This part carries a small motor on a model car's chassis, with the shaft level and 18 mm above it, and helps to cool the motor. The motor's face has a boss 10 mm across and 2.8 mm high with a 0.4 mm root radius, and two M2.6 threads 16 mm apart; its body is 28.9 mm across and lies behind that face, above the chassis. M3 screws come up from below, two 8.2 mm behind the mount's front face and 19 mm apart, and two on the shaft's line at 14 and 31.2 mm; a gear pushes with 16 N, 10 mm in front, and owners fit 100,000 of these a year with countersunk M2.6 × 6 screws.

An angle gives both faces at once, and extruded 6063 conducts heat well, so each mount is a 26 mm slice, drilled, milled and anodised.

Both legs are 3 mm thick. The upright then takes the whole boss, and the base gives M3 nearly six turns of thread. Under the motor only about 0.6 mm remains, so a thicker base would soon touch it. Strength isn't critical: 16 N at 11.5 mm from the upright's middle, over a section of 15.8 × 3 mm at the bore, gives about 8 MPa.

The bore is 10.2 mm, with a 0.4 mm chamfer on the motor's side to clear the boss's root. The two motor screws stand one above the other, and their countersinks suit the owners' screws. The base is 40.2 mm long, which leaves 9 mm behind the last hole. The upright's top is rounded about the shaft, and the base's free corners have a 2 mm radius.

CAD program (FreeCAD, mm):

```python
"""Mount."""

import FreeCAD as App
import Part
from FreeCAD import Vector

BOSS_ROOT = 0.4
SCREW_SPACING = 16
MOUNT_L, MOUNT_W, MOUNT_T, MOUNT_AXIS, MOUNT_ARCH = 40.2, 26, 3, 18, 13.2
MOUNT_FILLET, MOUNT_HEEL, MOUNT_NOSE, MOUNT_CORNER = 1, 1.5, 0.8, 2
MOUNT_BORE, MOUNT_SCREW_HOLE = 10.2, 2.9
MOUNT_LEAD = BOSS_ROOT  # the bore's chamfer on the motor's side clears the root of the boss
MOUNT_SINK = 5.2  # countersinks for JIS B 1111 M2.6 x 6 screws, which are not in the kit
BASE_THREAD, BASE_SINK, BASE_HOLES = 3, 3.3, ((8.2, 9.5), (8.2, -9.5), (14, 0), (31.2, 0))


def mount_section(height):
    """The extruded angle, as (x, z, corner radius)."""
    return [(0, 0, MOUNT_HEEL), (MOUNT_L, 0, 0), (MOUNT_L, MOUNT_T, MOUNT_NOSE), (MOUNT_T, MOUNT_T, MOUNT_FILLET), (MOUNT_T, height, 0), (0, height, 0)]


def countersunk_hole(radius, sink_radius, point, direction):
    """A hole through the sheet with a 90 degree countersink at point."""
    hole = Part.makeCylinder(radius, MOUNT_T, point, direction)
    sink = Part.makeCone(sink_radius, radius, sink_radius - radius, point, direction)
    return hole.fuse(sink)


section = mount_section(MOUNT_AXIS + MOUNT_ARCH + 1)
points = [Vector(x, -MOUNT_W / 2, z) for x, z, r in section]
mount = Part.Face(Part.makePolygon(points + points[:1])).extrude(Vector(0, MOUNT_W, 0))
for x, z, r in section:
    if r:
        corner = [e for e in mount.Edges if e.CenterOfMass.isEqual(Vector(x, 0, z), 1e-4)]
        mount = mount.makeFillet(r, corner)

left, right = Vector(0, -MOUNT_ARCH, MOUNT_AXIS), Vector(0, MOUNT_ARCH, MOUNT_AXIS)
top = Vector(0, 0, MOUNT_AXIS + MOUNT_ARCH)
arch = Part.Wire([
    Part.Arc(left, top, right).toShape(),
    Part.makeLine(right, Vector(0, MOUNT_ARCH, 0)),
    Part.makeLine(Vector(0, MOUNT_ARCH, 0), Vector(0, -MOUNT_ARCH, 0)),
    Part.makeLine(Vector(0, -MOUNT_ARCH, 0), left),
])
mount = mount.common(Part.Face(arch).extrude(Vector(MOUNT_L, 0, 0)))

plan = Part.makeBox(MOUNT_L, MOUNT_W, MOUNT_L, Vector(0, -MOUNT_W / 2, 0))
corners = [e for e in plan.Edges if abs(e.CenterOfMass.x - MOUNT_L) < 1e-4 and e.BoundBox.ZLength > MOUNT_T]
mount = mount.common(plan.makeFillet(MOUNT_CORNER, corners))

for x, y in BASE_HOLES:
    mount = mount.cut(countersunk_hole(BASE_THREAD / 2, BASE_SINK / 2, Vector(x, y, MOUNT_T), Vector(0, 0, -1)))
for z in (MOUNT_AXIS - SCREW_SPACING / 2, MOUNT_AXIS + SCREW_SPACING / 2):
    mount = mount.cut(countersunk_hole(MOUNT_SCREW_HOLE / 2, MOUNT_SINK / 2, Vector(0, 0, z), Vector(1, 0, 0)))
mount = mount.cut(countersunk_hole(MOUNT_BORE / 2, MOUNT_BORE / 2 + MOUNT_LEAD, Vector(MOUNT_T, 0, MOUNT_AXIS), Vector(-1, 0, 0)))

result = mount.removeSplitter()
Part.show(result)
```
